This housing joins a stage's base to its motor and holds the screw's bearings; 500 a year. Datum: the screw's axis at the base's end face. The base offers M4 threads at y ±22.5, z -10, and 2.5 mm dowels at y ±17.5, z -9.2. A table slides over the first 13 mm, with an opening 35 wide, a roof at z 14 and sides that reach down to z 0.5. Two bearings, 13 mm across, fill x 6 to 14. In front of them goes a retainer, 23.6 mm across and 3.5 thick, on four M2 at an 18 mm circle, its back at x 3.8 or up to 0.5 deeper. The screw's tail ends at x 30; the motor's shaft must stay 3 mm from it and stands 15.5 mm out of a flange with a 25 mm bore and M2.5 threads on a 23 mm square. A coupling, 19 across and 23 long, centred at x 32.8, has clamp screws 7.5 mm either side of that, 6 mm off the axis. A clip goes on the side at y -17, on two M2.5 screws at x 23.3 and 33.3, z -8.7. Thrust reaches 500 N.

The shafts fix the length: 30 + 3 + 15.5 = 48.5 mm. The section is 34 x 27 mm, which passes under the table with 0.5 mm to spare. It is milled from aluminium bar and black anodised.

Ears 55 mm across take the M4 screws. At a stall the housing tips about its lower edge, 13.5 mm under the axis and 3.5 mm under the screws: 500 x 13.5 / 3.5 / 2 = 960 N each, which M4 carries.

The bearings stand against an 11 mm throat. Throat and rear spigot are cut in one set-up, and the bearing seat is then centred on the throat, so motor and screw line up. The 24.99 mm spigot enters the flange.

A 21 mm chamber clears the coupling by 1 mm. Slots in the top reach its clamp screws, and a side hole reaches the motor's one a quarter turn on. Open grooves 22 mm long sink the heads of four M2.5 x 30 screws.

CAD program (FreeCAD, mm):

```python
"""Housing. Origin: on the screw's axis, in the face that lies against the base."""

import math
import FreeCAD as App
import Part
from FreeCAD import Vector

PITCH = {2: 0.4, 2.5: 0.45, 3: 0.5, 4: 0.7}  # metric coarse threads
CLEAR = {2: 2.4, 2.5: 2.9, 3: 3.4, 4: 4.5}  # clearance holes
LEAD_IN = 0.3  # chamfer of seats, spigots and shaft ends
REAM_STOCK, REAM_PAST = 0.2, 0.6  # the drill before a reamer is so much thinner, and goes so much deeper
REGISTER = 0.01  # play of the rear spigot in the flange's bore, taken off the spigot's diameter
AXIS_Z = 15.5  # the screw's axis over the base's underside, from which EAR_SCREW_Z and PIN_Z are measured too
SWITCH_TAP = 2.5
BEARING_OD = 13
BEARING_W = 4
STACK_L = 2 * BEARING_W
HOUSING_L, HOUSING_W, HOUSING_H = 48.5, 34, 27
EAR_L, EAR_Y, EAR_H = 8.2, 27.5, 7
EAR_TAP = 4
EAR_SCREW_Y = 22.5
EAR_SCREW_Z = 5.5
PIN_SLIP_D = 2.52
PIN_L = 8
PIN_Y = 17.5
PIN_Z = 6.3
LONG_TAP, LONG_SQUARE = 2.5, 23  # NEMA 11 screw pattern
GROOVE_W, GROOVE_L = 6.35, 22
SLOT_XS, SLOT_Y, SLOT_L, SLOT_W = (25.3, 40.3), 6, 7.5, 5.6
KEY_PORT_D, KEY_PORT_Z = 3.8, 6.5
CLIP_XS, CLIP_Z, CLIP_DEPTH = (23.3, 33.3), -8.7, 2.5
RETAINER_D = 24
RECESS_L = 4.4
RETAINER_TAP = 2
RETAINER_CIRCLE = 18
RETAINER_DEPTH = 5.2
BEARING_X = 6  # from the housing's front to the first bearing
THROAT_D, THROAT_L, CHAMBER_D = 11, 4, 21
SPIGOT_D, SPIGOT_L = 25, 1.5

X, Y = Vector(1, 0, 0), Vector(0, 1, 0)


def square(side):
    return [(a * side / 2, b * side / 2) for a, b in ((-1, -1), (1, -1), (1, 1), (-1, 1))]


def drilled_depth(depth, pitch):
    """A tapping hole goes on under its thread."""
    return depth + 1.6 * pitch


def tapped(d, depth, origin, inward):
    """What a blind tapped hole takes away, from its origin inward."""
    pitch = PITCH[d]
    thread = Part.makeCylinder(d / 2, depth, origin, inward)
    drill = Part.makeCylinder((d - pitch) / 2, drilled_depth(depth, pitch), origin, inward)
    return thread.fuse(drill).removeSplitter()


def reamed(d, depth, origin, inward):
    """What a blind reamed hole takes away: its drill goes a little deeper."""
    bore = Part.makeCylinder(d / 2, depth, origin, inward)
    drill = Part.makeCylinder(round(d - REAM_STOCK, 1) / 2, depth + REAM_PAST, origin, inward)
    return bore.fuse(drill).removeSplitter()


def turned(outline):
    """A solid of revolution about x, from its outline as (diameter, x)."""
    points = [Vector(x, d / 2, 0) for d, x in outline]
    face = Part.Face(Part.makePolygon(points + points[:1]))
    return face.revolve(Vector(0, 0, 0), X, 360)


def slot(a, b, width, run):
    """A slot with its round ends about a and b, extruded along run."""
    tip = (b - a).normalize() * (width / 2)
    side = run.cross(b - a).normalize() * (width / 2)
    outline = [
        Part.LineSegment(a + side, b + side),
        Part.Arc(b + side, b + tip, b - side),
        Part.LineSegment(b - side, a - side),
        Part.Arc(a - side, a - tip, a + side),
    ]
    return Part.Face(Part.Wire([c.toShape() for c in outline])).extrude(run)


EAR_HOLES = [(s * EAR_SCREW_Y, EAR_SCREW_Z) for s in (-1, 1)]
PIN_HOLES = [(s * PIN_Y, PIN_Z) for s in (-1, 1)]
PIN_DEPTH = PIN_L / 2 + 0.5
RETAINER_HOLES = square(RETAINER_CIRCLE / math.sqrt(2))
LONG_HOLES = square(LONG_SQUARE)
SLOTS = [(x, s * SLOT_Y) for x in SLOT_XS for s in (-1, 1)]
THROAT_X = BEARING_X + STACK_L

spigot = SPIGOT_D - REGISTER
bores = [(0, 0), (RETAINER_D, 0), (RETAINER_D, RECESS_L), (BEARING_OD + 2 * LEAD_IN, RECESS_L), (BEARING_OD, RECESS_L + LEAD_IN), (BEARING_OD, THROAT_X),
         (THROAT_D, THROAT_X), (THROAT_D, THROAT_X + THROAT_L), (CHAMBER_D, THROAT_X + THROAT_L), (CHAMBER_D, HOUSING_L + SPIGOT_L), (0, HOUSING_L + SPIGOT_L)]

housing = Part.makeBox(HOUSING_L, HOUSING_W, HOUSING_H, Vector(0, -HOUSING_W / 2, -HOUSING_H / 2))
housing = housing.fuse(Part.makeBox(EAR_L, 2 * EAR_Y, EAR_H, Vector(0, -EAR_Y, -HOUSING_H / 2)))
housing = housing.fuse(Part.makeCylinder(spigot / 2, SPIGOT_L, Vector(HOUSING_L, 0, 0), X)).removeSplitter()
spigot_end = [e for e in housing.Edges if e.CenterOfMass.x > HOUSING_L + SPIGOT_L - 0.01]
housing = housing.makeChamfer(LEAD_IN, spigot_end)
housing = housing.cut(turned(bores))

# grooves for the heads of the long screws
housing = housing.cut([slot(Vector(0, y, z), Vector(0, y, z + math.copysign(GROOVE_W, z)), GROOVE_W, X * GROOVE_L)
                       for y, z in LONG_HOLES])

# slots over the coupling's clamp screws
reach = (SLOT_L - SLOT_W) / 2
housing = housing.cut([slot(Vector(x - reach, y, 0), Vector(x + reach, y, 0), SLOT_W, Vector(0, 0, HOUSING_H / 2))
                       for x, y in SLOTS])

housing = housing.cut([Part.makeCylinder(CLEAR[LONG_TAP] / 2, HOUSING_L, Vector(0, y, z), X) for y, z in LONG_HOLES])
housing = housing.cut([Part.makeCylinder(CLEAR[EAR_TAP] / 2, EAR_L, Vector(0, y, z - AXIS_Z), X) for y, z in EAR_HOLES])
housing = housing.cut([reamed(PIN_SLIP_D, PIN_DEPTH, Vector(0, y, z - AXIS_Z), X) for y, z in PIN_HOLES])
housing = housing.cut([tapped(RETAINER_TAP, RETAINER_DEPTH, Vector(RECESS_L, y, z), X) for y, z in RETAINER_HOLES])
housing = housing.cut(Part.makeCylinder(KEY_PORT_D / 2, HOUSING_W / 2, Vector(SLOT_XS[1], -HOUSING_W / 2, KEY_PORT_Z), Y))
housing = housing.cut([tapped(SWITCH_TAP, CLIP_DEPTH, Vector(x, -HOUSING_W / 2, CLIP_Z), Y) for x in CLIP_XS])

result = housing.removeSplitter()
Part.show(result)
```
